This piece hides the front of a walking robot's knee drive. Angles are seen from the side, about the knee axis: 0° rear, 90° up, 180° front. Sideways distances count from the drive's middle.

- It sits on the drive's housing, 48 mm in diameter and 34 long, and should reach from the top round to the front below.
- Two shin plates lie against the housing's ends, from 17 to 20 mm. They are 49 across round the axis, and from about 196° on they run down past it.
- The thigh's fork arms, 28 wide, start 20.5 mm to each side. They point up when the leg is straight and swing rearward by 120°.
- The fork's bridge passes 28 mm above the axis.
- Round caps start 24 mm to each side.
- A guard covers the rear up to 60°.
- Knocks only; dry; 200 a year.

The bridge at 28 mm and the housing's 24 mm radius leave a 4 mm gap, and the cover has to live in it. I make it 55 across outside and 48.3 inside: 0.5 mm below the bridge, with a wall of 3.35 mm. It spans 84° to 234° and is 44 wide, so it also hides the edges of the shin plates and stays 2 mm clear of the round caps.

Each neighbour then takes its share. Beyond 16.7 mm from the middle the bore opens to 49.6 and clears the plates. From 196° on, where they run down, the cover narrows and fits between them. Near the top it stops 20.2 mm from the middle, so that the fork arms pass.

A mould could form these steps without slides, as the cover spans only 150° and draws off its core toward the front, but 200 a year wouldn't pay for the tool. Sintered PA12 needs none, and the bore lets the cover be bonded straight onto the housing.

The model, in CadQuery:

```python
"""Knee cover."""

import math
import cadquery as cq

LEAD = 0.3
PRINT_PLAY = 0.15
LEG_D = 48
PLATE = 3
KNEE_COVER = (44, 55)
KNEE_COVER_SPAN = (84, 234)
SHIN_X = 17


def polar(r, angle):
    return r * math.cos(math.radians(angle)), r * math.sin(math.radians(angle))


SHIN_OUT = SHIN_X + PLATE

width, d = KNEE_COVER


def wedge(a, b, start, end):
    """A sector about x from angle a to b, drawn out between two distances along x."""
    return (
        cq.Workplane("YZ", origin=(start, 0, 0))
        .polyline([(0, 0), polar(d, a), polar(d, (a + b) / 2), polar(d, b)])
        .close()
        .extrude(end - start)
    )


cover = (
    cq.Workplane("YZ")
    .circle(d / 2)
    .circle(LEG_D / 2 + PRINT_PLAY)
    .extrude(width / 2, both=True)
    .edges(cq.selectors.RadiusNthSelector(-1))
    .fillet(1.2)
    .intersect(wedge(*KNEE_COVER_SPAN, -width, width))
)
for way in (-1, 1):
    recess = (
        cq.Workplane("YZ", origin=(way * (SHIN_X - LEAD), 0, 0))
        .circle((LEG_D + 1.6) / 2)
        .extrude(way * width)
    )
    cover = (
        cover.cut(recess)
        .cut(wedge(196, 260, way * (SHIN_X - LEAD), way * width))
        .cut(wedge(70, 126, way * (SHIN_OUT + 0.2), way * width))
    )

result = cover
```
